This stand carries the turning torso of a dual-arm robot. Datum: waist axis at floor level, y to the back, z up; mm.

- Floor plate: M16 threads at (±220, 92.5 ± 140) and (±140, 92.5 ± 220); 12 mm dowels at (±200, −107.5), (−190, 282.5).
- Waist drive: flange 206 across, 30 thick, seated at z 861; body 160 across, 48 below; eight M8 on 189, first at 22.5°; 8 mm dowel at (0, 94.5).
- Torso: rim 240 across, from z 893. A 4 mm key spans the seam at 135°, 4 deep, 10 long.
- Connector panel 176 x 330: centre (0, 190, 235), facing back, 19° up; opening 146 x 300; M4 at (±80; 0, ±79, ±157), (0, ±157).
- Hatch 92 x 110: centre (0, 106, 775), facing back; opening 62 x 80; M4 at (±39; 0, ±48). Behind it, 16 deep: M3 at (±30, −10), M4 earth at (30, 24), x to the right seen from behind.
- Benches stand close in front.
- Tilting 950 N m, torque 833 N m.
- Oily halls; 300 a year.

The stand must be wide at the floor, narrow at the waist and hollow for cables. That is a cored casting. Grey iron is cheap, and stiffer than aluminium; nothing here asks for low mass.

The column is an oblique cone, 424 mm across near the foot and 240 at the neck, to match the torso. Its front stands plumb at y −120, so benches come close.

Walls are 14 mm. At the neck, weakened by the hatch, 950 N m gives about 2.5 MPa, so stiffness matters more than strength.

The foot is 500 mm square, about 20 thick, with R100 corners, and has 18 mm holes with spot faces for the bolts.

At the top a 208 mm well takes the drive's flange. The ring under it is 24 mm deep, enough for M8 threads 18 deep with their drill run-out. The panels sit on pads 1.5 mm proud, so the wall around them needs no milling.

The part in FreeCAD (millimetres):

```python
"""Pedestal."""

import math
import FreeCAD as App
import Part
from FreeCAD import Vector

PITCH = {2: 0.4, 2.5: 0.45, 3: 0.5, 4: 0.7, 5: 0.8, 6: 1.0, 8: 1.25, 12: 1.75}
LEAD_IN = 0.5
HOME_GROOVE = (4, 4, 10)  # width, depth in the rim, length
DRAFT = 1.5


def polar(radius, angle):
    return radius * math.cos(math.radians(angle)), radius * math.sin(math.radians(angle))


BAND, BODY_D = 30, 160  # the frame's flange, sunk in the stand's well
MOUNT_PCD, MOUNT_THREAD, MOUNT_COUNT, MOUNT_FIRST = 189, 8, 8, 22.5
SEAM = 1
PAD_H = 1.5
ROOT_R = 5
BOSS_R = 4.8
LEDGE_W = 12
EARTH_SCREW = (4, 6)
EARTH_THREAD = 7.5
WAIST_Z, NECK_R = 892, 120
WAIST_MARK = 135  # bearing of the home grooves, at the back
FOOT, FOOT_T, FOOT_R, FOOT_Y = 500, 20, 100, 92.5
FLOOR_HOLES = [(sx * a, FOOT_Y + sy * b) for a, b in ((220, 140), (140, 220)) for sx in (-1, 1) for sy in (-1, 1)]
FLOOR_DOWELS = [(-200, FOOT_Y - 200), (200, FOOT_Y - 200), (-190, FOOT_Y + 190)]
FLOOR_HOLE_D, FLOOR_DOWEL_D, FLOOR_SPOT_D, FLOOR_SPOT_Z = 18, 12, 27, 18
COLUMN = ((14, 212, 92.5), (170, 187, 67), (310, 164, 44), (486, 138, 18),
          (600, 126, 6), (730, NECK_R, 0), (WAIST_Z - SEAM, NECK_R, 0))
COVE, COVE_R = ((246, 10), (246, 17), (216, 24.5), (195, 70)), 24  # radius and height of its corners
COLUMN_WALL, WAIST_WELL, WAIST_DOWEL_DEPTH = 14, 208, 10
PANEL = (176, 330)
PANEL_LEAN = 19
PANEL_AT = (0, 190, 235)
PANEL_SCREWS = [(x, y) for x in (-80, 80) for y in (-157, -79, 0, 79, 157)] + [(0, -157), (0, 157)]
HATCH, HATCH_AT = (92, 110), (0, 106, 775)
HATCH_BRIDGE, HATCH_BRIDGE_DROP = (-10, 30), 16  # up the hatch and half span
HATCH_EARTH = (HATCH_BRIDGE[1], 24)
HATCH_SCREWS = [(x, y) for x in (-39, 39) for y in (-48, 0, 48)]
OPENING_LAND, PANEL_THREAD = 15, 9  # of a panel on its casting

ORIGIN, X_AXIS, Y_AXIS, Z_AXIS = Vector(0, 0, 0), Vector(1, 0, 0), Vector(0, 1, 0), Vector(0, 0, 1)
YZ = App.Rotation(Y_AXIS, Z_AXIS, X_AXIS, "ZXY")


def on(face, shape, x=0, y=0, z=0):
    """The shape, moved to a place in the frame of a face."""
    return shape.translated(Vector(x, y, z)).transformed(face.toMatrix())


def rounded(points, radii):
    """A face in the XY plane from its corners and their radii."""
    corners = [Vector(x, y, 0) for x, y in points]
    bends = []
    for k, (here, radius) in enumerate(zip(corners, radii)):
        if not radius:
            bends.append((here,))
            continue
        a = (corners[k - 1] - here).normalize()
        b = (corners[(k + 1) % len(corners)] - here).normalize()
        half = a.getAngle(b) / 2
        reach = radius / math.tan(half)
        middle = here + (a + b).normalize() * (radius / math.sin(half) - radius)
        bends.append((here + a * reach, middle, here + b * reach))
    edges = []
    for k, bend in enumerate(bends):
        edges.append(Part.LineSegment(bends[k - 1][-1], bend[0]).toShape())
        if len(bend) == 3:
            edges.append(Part.Arc(*bend).toShape())
    return Part.Face(Part.Wire(edges))


def rectangle(width, height, radius):
    x, y = width / 2, height / 2
    return rounded([(-x, -y), (x, -y), (x, y), (-x, y)], [radius] * 4)


def slot(spacing, width):
    """A slot along x, from the distance between the centres of its ends."""
    x, r = spacing / 2, width / 2
    edges = [Part.LineSegment(Vector(-x, -r, 0), Vector(x, -r, 0)),
             Part.Arc(Vector(x, -r, 0), Vector(x + r, 0, 0), Vector(x, r, 0)),
             Part.LineSegment(Vector(x, r, 0), Vector(-x, r, 0)),
             Part.Arc(Vector(-x, r, 0), Vector(-x - r, 0, 0), Vector(-x, -r, 0))]
    return Part.Face(Part.Wire([edge.toShape() for edge in edges]))


def turned(*corners):
    """A turned solid from the corners (diameter, z) of its outline."""
    points = [Vector(d / 2, 0, z) for d, z in corners]
    return Part.Face(Part.makePolygon(points + points[:1])).revolve(ORIGIN, Z_AXIS, 360)


def bore(d, depth):
    """A bore from z = 0 down, with its lead-in."""
    return turned((0, -depth), (d, -depth), (d, -LEAD_IN), (d + 2 * LEAD_IN, 0), (0, 0))


def thread_depth(thread):
    return math.ceil(2 * thread + 1.5 * PITCH[thread])


def drill_depth(thread, depth=None):
    return (depth or thread_depth(thread)) + 2 * PITCH[thread]


def tapped(thread, depth=None):
    """A blind thread from z = 0 down, with the drilled hole beneath it."""
    core, full, deep = thread - PITCH[thread], depth or thread_depth(thread), drill_depth(thread, depth)
    return turned((0, 0), (thread, 0), (thread, -full), (core, -full), (core, -deep), (0, -deep - 0.18 * core))


def home_groove(radius, bearing):
    """Round-bottomed groove in a rim of this radius, from z = 0 down."""
    width, depth, length = HOME_GROOVE
    groove = slot(4 * depth - width, width).extrude(Vector(0, 0, -length))
    return groove.translated(Vector(radius + depth, 0, 0)).rotated(ORIGIN, Z_AXIS, bearing)


def eased(rows, step):
    """Rows at even steps, on curves that pass through the given ones and never overshoot them."""
    spans = [math.hypot(b[0] - a[0], max(abs(v - u) for u, v in zip(a[1:4], b[1:4]))) for a, b in zip(rows, rows[1:])]
    rates = [[(v - u) / h for u, v in zip(a, b)] for a, b, h in zip(rows, rows[1:], spans)]
    slopes = [rates[0], *([2 * p * q / (p + q) if p * q > 0 else 0 for p, q in zip(a, b)] for a, b in zip(rates, rates[1:])), rates[-1]]
    out, count = [], round(sum(spans) / step)
    for i in range(count + 1):
        s, k = i * sum(spans) / count, 0
        while k < len(spans) - 1 and s > spans[k]:
            s, k = s - spans[k], k + 1
        t, h = s / spans[k], spans[k]
        out.append([(1 + 2 * t) * (1 - t) ** 2 * a + t * (1 - t) ** 2 * h * p + t * t * (3 - 2 * t) * b + t * t * (t - 1) * h * q
                    for a, b, p, q in zip(rows[k], rows[k + 1], slopes[k], slopes[k + 1])])
    return out


SEAT_DEPTH = math.ceil(drill_depth(MOUNT_THREAD)) + 3  # thickness of the ring that takes an actuator's screws
CORED = 4  # bores are cored this much under size
BACK_FACE_W = 6
WAIST_SEAT = WAIST_Z - SEAM - BAND


def roofed(length, width, depth):
    """A block that stands on the XY plane and is drafted along x: its floor and ends fall away from the middle."""
    fall = width / 2 * math.tan(math.radians(DRAFT))
    sections = []
    for x in (-width / 2, 0, width / 2):
        drop = fall * bool(x)
        section = rectangle(length + 2 * drop, depth, ROOT_R).OuterWire
        sections.append(on(App.Placement(Vector(x, 0, depth / 2 - drop), YZ), section))
    return Part.makeLoft(sections, True, True)


def opening_face(at, normal):
    x_dir = Vector(-1, 0, 0)
    return App.Placement(Vector(*at), App.Rotation(x_dir, normal.cross(x_dir), normal, "ZXY"))


PANEL_FACE = opening_face(PANEL_AT, Vector(0, *polar(1, PANEL_LEAN)))
HATCH_FACE = opening_face(HATCH_AT, Vector(0, 1, 0))
OPENINGS = ((PANEL_FACE, PANEL, PANEL_SCREWS), (HATCH_FACE, HATCH, HATCH_SCREWS))
FOOT_HOLE, DATUM_PAD = 300, (64, 5)


def column(inset, rows):
    sections = []
    for z, r, y in eased(rows, 30):
        circle = Part.makeCircle(r - inset)
        circle.rotate(ORIGIN, Z_AXIS, 90)
        circle.translate(Vector(0, y, z))
        sections.append(Part.Wire(circle))
    return Part.makeLoft(sections, True, False, False, 8)


def pedestal_foot():
    fall = FOOT / 2 * math.tan(math.radians(1))
    plan = rounded([(-20, -FOOT / 2), (FOOT / 2, fall - FOOT / 2), (FOOT / 2, FOOT / 2 - fall), (-20, FOOT / 2)],
                   [0, FOOT_R, FOOT_R, 0])
    half = plan.extrude(Vector(0, 0, 2 * FOOT_T))
    above = Part.makeBox(400, 600, 100, Vector(-350, -300, 0))
    above.rotate(ORIGIN, Y_AXIS, 1)
    above.translate(Vector(FOOT / 2, 0, FOOT_T - 1))
    half = half.cut(above)
    top = max(half.Faces, key=lambda f: f.CenterOfMass.z)
    half = half.makeFillet(3, [e for e in top.Edges if e.CenterOfMass.x > 0])
    half = half.cut(Part.makeBox(50, 600, 100, Vector(-50, -300, -10)))
    foot = half.fuse(half.mirror(ORIGIN, X_AXIS)).removeSplitter()
    foot = foot.translated(Vector(0, FOOT_Y, 0))

    height = DATUM_PAD[1] + 1
    inset = height * math.tan(math.radians(5))
    root = rectangle(DATUM_PAD[0], 14, 3).OuterWire
    tip = rectangle(DATUM_PAD[0] - 2 * inset, 14 - 2 * inset, 3 - inset).OuterWire
    pad = Part.makeLoft([on(App.Placement(Vector(1 - FOOT / 2, FOOT_Y, 8), YZ), root),
                         on(App.Placement(Vector(1 - FOOT / 2 - height, FOOT_Y, 8), YZ), tip)], True, True)
    return foot.fuse(pad).removeSplitter()


def pedestal_blank():
    blank = column(0, COLUMN).fuse(cove().translated(Vector(0, FOOT_Y, 0)))
    for face, size, _ in OPENINGS:
        blank = blank.cut(on(face, roofed(size[1] + 26, 320, 90), z=-PAD_H))
        pad = rectangle(size[0] + 2, size[1] + 2, 8).extrude(Vector(0, 0, -PAD_H - 5))
        blank = blank.fuse(on(face, pad))
    return blank.fuse(pedestal_foot()).removeSplitter()


def cove():
    """The blend between column and foot."""
    side = rounded([(0, 10), *COVE, (0, COVE[-1][1])], [0, 0, 0, COVE_R, 0, 0])
    side.rotate(ORIGIN, X_AXIS, 90)
    return side.revolve(ORIGIN, Z_AXIS, 360).rotated(ORIGIN, Z_AXIS, 80)


def pedestal_room():
    ring = WAIST_SEAT - SEAT_DEPTH
    room = column(COLUMN_WALL, [(FOOT_T + 2, *COLUMN[0][1:]), *COLUMN[1:-1], (ring, *COLUMN[-1][1:])])
    for face, size, _ in OPENINGS:
        length = size[1] + 30 + 2 * COLUMN_WALL
        room = room.cut(on(face, Part.makeBox(400, length, 100, Vector(-200, -length / 2, 0)), z=-COLUMN_WALL - 2))
        opening = rectangle(size[0] - 2 * OPENING_LAND, size[1] - 2 * OPENING_LAND, 8)
        room = room.fuse(on(face, opening.extrude(Vector(0, 0, -COLUMN_WALL - 12)), z=8))
    boss = slot(6, 2 * BOSS_R).extrude(Vector(0, 0, -12.5))
    places = [(side * (HATCH_BRIDGE[1] + 3), HATCH_BRIDGE[0]) for side in (-1, 1)] + [(HATCH_EARTH[0] + 3, HATCH_EARTH[1])]
    room = room.cut([on(HATCH_FACE, boss, x, y, CORED / 2 - HATCH_BRIDGE_DROP) for x, y in places])
    room = room.fuse(Part.makeCylinder(FOOT_HOLE / 2, FOOT_T + 16, Vector(0, FOOT_Y, -12)))
    room = room.fuse(turned((0, ring - 4), (BODY_D - CORED, ring - 4), (BODY_D - CORED, WAIST_SEAT + CORED / 2),
                            (WAIST_WELL - CORED, WAIST_SEAT + CORED / 2), (WAIST_WELL - CORED, WAIST_Z + 8), (0, WAIST_Z + 8)))
    return max(room.removeSplitter().Solids, key=lambda solid: solid.Volume)


part = pedestal_blank().cut(pedestal_room())

part = part.cut(Part.makeCylinder(WAIST_WELL / 2, BAND + 1, Vector(0, 0, WAIST_SEAT)))
part = part.cut(bore(BODY_D, SEAT_DEPTH + 1).translated(Vector(0, 0, WAIST_SEAT)))
mount_points = [polar(MOUNT_PCD / 2, MOUNT_FIRST + 360 * k / MOUNT_COUNT) for k in range(MOUNT_COUNT)]
part = part.cut([tapped(MOUNT_THREAD).translated(Vector(x, y, WAIST_SEAT)) for x, y in mount_points])
dowel = turned((0, 0), (MOUNT_THREAD, 0), (MOUNT_THREAD, 1.4 - WAIST_DOWEL_DEPTH), (0, -WAIST_DOWEL_DEPTH))
dowel_at = polar(MOUNT_PCD / 2, 90 + MOUNT_FIRST - 180 / MOUNT_COUNT)
part = part.cut(dowel.translated(Vector(*dowel_at, WAIST_SEAT)))

part = part.cut([on(face, tapped(4, PANEL_THREAD), x, y) for face, _, screws in OPENINGS for x, y in screws])

bridge_ledge = slot(2 * HATCH_BRIDGE[1], LEDGE_W).extrude(Vector(0, 0, HATCH_BRIDGE_DROP))
earth_ledge = slot(HATCH_EARTH[0], LEDGE_W).extrude(Vector(0, 0, HATCH_BRIDGE_DROP))
part = part.cut([on(HATCH_FACE, bridge_ledge, 0, HATCH_BRIDGE[0], -HATCH_BRIDGE_DROP),
                 on(HATCH_FACE, earth_ledge, HATCH_EARTH[0] / 2, HATCH_EARTH[1], -HATCH_BRIDGE_DROP)])
part = part.cut([on(HATCH_FACE, tapped(3), side * HATCH_BRIDGE[1], HATCH_BRIDGE[0], -HATCH_BRIDGE_DROP) for side in (-1, 1)])
part = part.cut(on(HATCH_FACE, tapped(EARTH_SCREW[0], EARTH_THREAD), *HATCH_EARTH, -HATCH_BRIDGE_DROP))

part = part.cut(home_groove(NECK_R, WAIST_MARK).translated(Vector(0, 0, WAIST_Z - SEAM)))

floor_hole = turned((0, -1), (FLOOR_HOLE_D, -1), (FLOOR_HOLE_D, FLOOR_SPOT_Z), (FLOOR_SPOT_D, FLOOR_SPOT_Z),
                    (FLOOR_SPOT_D, FLOOR_SPOT_Z + BACK_FACE_W), (0, FLOOR_SPOT_Z + BACK_FACE_W))
part = part.cut([floor_hole.translated(Vector(x, y, 0)) for x, y in FLOOR_HOLES])
part = part.cut([Part.makeCylinder(FLOOR_DOWEL_D / 2, FOOT_T + 6, Vector(x, y, -1)) for x, y in FLOOR_DOWELS])

result = part
Part.show(result)
```
